This base carries the fixed half of an optical encoder on the back of a motor. Heights run rearward from its mounting face. The housing offers a 14 H8 hole on the axis and M2 threads at (0, 12.8) and (0, -12.8). A detector board sits with its underside at 4.0 mm, reads a track of radius 8.4 on the -x side, and is located by 2 mm pins at (-11, 7) and (-11, -7). A glass disc 20 mm across turns between 6.5 and 7.5 mm, on a hub 9 mm across. The main board's underside lies at 15.0 mm, with M2 screws at radius 12.8, at 0°, 120° and 240°. Slots in it let a hexagon key reach the base's own screws. A dust ring round it comes down to 2.7 mm, where it is 31.4 mm inside and 33 mm outside. Once the motor is built, the base must still turn 5° either way to match the poles, then lock. It runs near 100 °C, and 20,000 are made a year.

Posts, pad and pilot at different heights would mean milling most of a billet away, so the base is die-cast in A380 and only its working faces are cut.

A pilot of 13.94 mm, 1.5 mm long, centres it in the housing and lets it turn. The screws pass through slots 2.5 mm wide with 2.2 mm between their end centres. With the 0.25 mm of play round an M2 screw, that is 1.35 / 12.8, or 6° each way.

The detector board rests on a small pad milled to 4.0 mm. The plate round it is 3.5 mm high, so solder under the board's outer edge stays clear. Two reamed holes take the pins.

Three posts rise to 15 mm with M2 threads. They taper from 5.2 to about 4 mm for draft and pass the disc's edge by 0.35 mm. An 11 mm bore clears the disc's hub by 1 mm all round.

The model, in CadQuery:

```python
"""Encoder base."""

import math
import cadquery as cq

SPIGOT_L, SPIGOT_PLAY, LEAD_IN = 1.5, 0.06, 0.3
STOCK = 0.4  # on the machined faces of die castings
PITCH = {2: 0.4, 3: 0.5, 4: 0.7}
DOWEL_D = 2
CENTRE_HOLE = 14
DEEP_TAP = (2, 5.2, 6)
BASE_D, BASE_T, BASE_STEP, BASE_HOLE, PAD_H, PAD_X, PAD_W = 33, 3.5, 2.5, 11, 4, (-11.4, -5.8), 11.4
BOARD_DOWELS = [(-11, 7), (-11, -7)]
DOWEL_BOSS = 3.8
POST_R, POST_D, POST_H = 12.8, 4.4, 15
BASE_SCREWS = [(0, POST_R), (0, -POST_R)]
ZERO_SLOT_W, ZERO_TRAVEL = 2.5, 2.2  # the base turns at least 5 degrees each way on its pilot, to match the poles
MAIN_BOARD_D = 31
UP = (True, True, False)


def polar(radius, turn):
    return radius * math.cos(math.radians(turn)), radius * math.sin(math.radians(turn))


POSTS = [polar(POST_R, 120 * k) for k in range(3)]


def turned(points):
    """A solid of revolution about z from its (diameter, z) corners."""
    return cq.Workplane("XZ").polyline([(d / 2, z) for d, z in points]).close().revolve(360, (0, 0, 0), (0, 1, 0))


def tapped(thread, tap_depth, drill_depth):
    core = thread - PITCH[thread]
    return turned([(0, 0), (thread, 0), (thread, -tap_depth), (core, -tap_depth), (core, -drill_depth), (0, -drill_depth - 0.3 * core)])


def placed(solid, points, z):
    """Copies of a solid at the points, at height z."""
    return cq.Workplane("XY", origin=(0, 0, z)).pushPoints(points).eachpoint(lambda loc: solid.moved(loc))


SWING = 60  # outer diameter of the facing cut, well past the rim
BASE_RIM = [(CENTRE_HOLE - SPIGOT_PLAY - 2 * LEAD_IN, -SPIGOT_L), (CENTRE_HOLE - SPIGOT_PLAY, LEAD_IN - SPIGOT_L), (CENTRE_HOLE - SPIGOT_PLAY, 0)]


def pad_outline(inset):
    return (
        cq.Sketch()
        .rect(PAD_X[1] - PAD_X[0] - 2 * inset, PAD_W - 2 * inset)
        .vertices()
        .fillet(1 - inset)
        .reset()
    )


def base_casting():
    casting = turned([(0, 0.5), (0, -SPIGOT_L - STOCK), (CENTRE_HOLE + 2 * STOCK, -SPIGOT_L - STOCK), (CENTRE_HOLE + 2.4 * STOCK, -STOCK), (BASE_D - 0.2, -STOCK), (BASE_D, BASE_STEP),
                      (MAIN_BOARD_D, BASE_STEP), (MAIN_BOARD_D - 0.1, BASE_T), (BASE_HOLE - STOCK, BASE_T), (BASE_HOLE - 3 * STOCK, 0.5)])
    pad = (
        cq.Workplane("XY", origin=(sum(PAD_X) / 2, 0, BASE_T))
        .placeSketch(pad_outline(0), pad_outline(0.1).moved(cq.Location(cq.Vector(0, 0, PAD_H + STOCK - BASE_T))))
        .loft(ruled=True)
    )
    dowel_boss = cq.Solid.makeCone(DOWEL_BOSS / 2, DOWEL_BOSS / 2 - 0.1, PAD_H + STOCK - BASE_T)
    post = cq.Solid.makeCone(POST_D / 2 + 0.4, POST_D / 2 - 0.2, POST_H - BASE_T + STOCK)
    return (
        casting.union(pad)
        .union(placed(dowel_boss, BOARD_DOWELS, BASE_T))
        .union(placed(post, POSTS, BASE_T))
    )


base = (
    base_casting()
    .cut(turned([(0, -SPIGOT_L), *BASE_RIM, (SWING, 0), (SWING, -5), (0, -5)]))
    .cut(cq.Workplane("XY", origin=(sum(PAD_X) / 2, 0, PAD_H)).box(PAD_X[1] - PAD_X[0] + 1, PAD_W + 1, 1, centered=UP))
    .cut(placed(cq.Solid.makeCylinder(DOWEL_BOSS / 2 + 0.5, 1), BOARD_DOWELS, PAD_H))
    .cut(cq.Workplane("XY", origin=(0, 0, POST_H)).circle(BASE_D / 2).extrude(1))
)
base = (
    base.copyWorkplane(cq.Workplane("XY", origin=(0, 0, PAD_H)))
    .pushPoints(BOARD_DOWELS)
    .hole(DOWEL_D)
    .copyWorkplane(cq.Workplane("XY", origin=(0, 0, PAD_H)))
    .pushPoints([(0, 0)])
    .hole(BASE_HOLE)
)
base = base.cut(
    cq.Workplane("XY").pushPoints(BASE_SCREWS).slot2D(ZERO_TRAVEL + ZERO_SLOT_W, ZERO_SLOT_W).extrude(BASE_T)
)
base = base.cut(placed(tapped(*DEEP_TAP).val(), POSTS, POST_H))

result = base
```
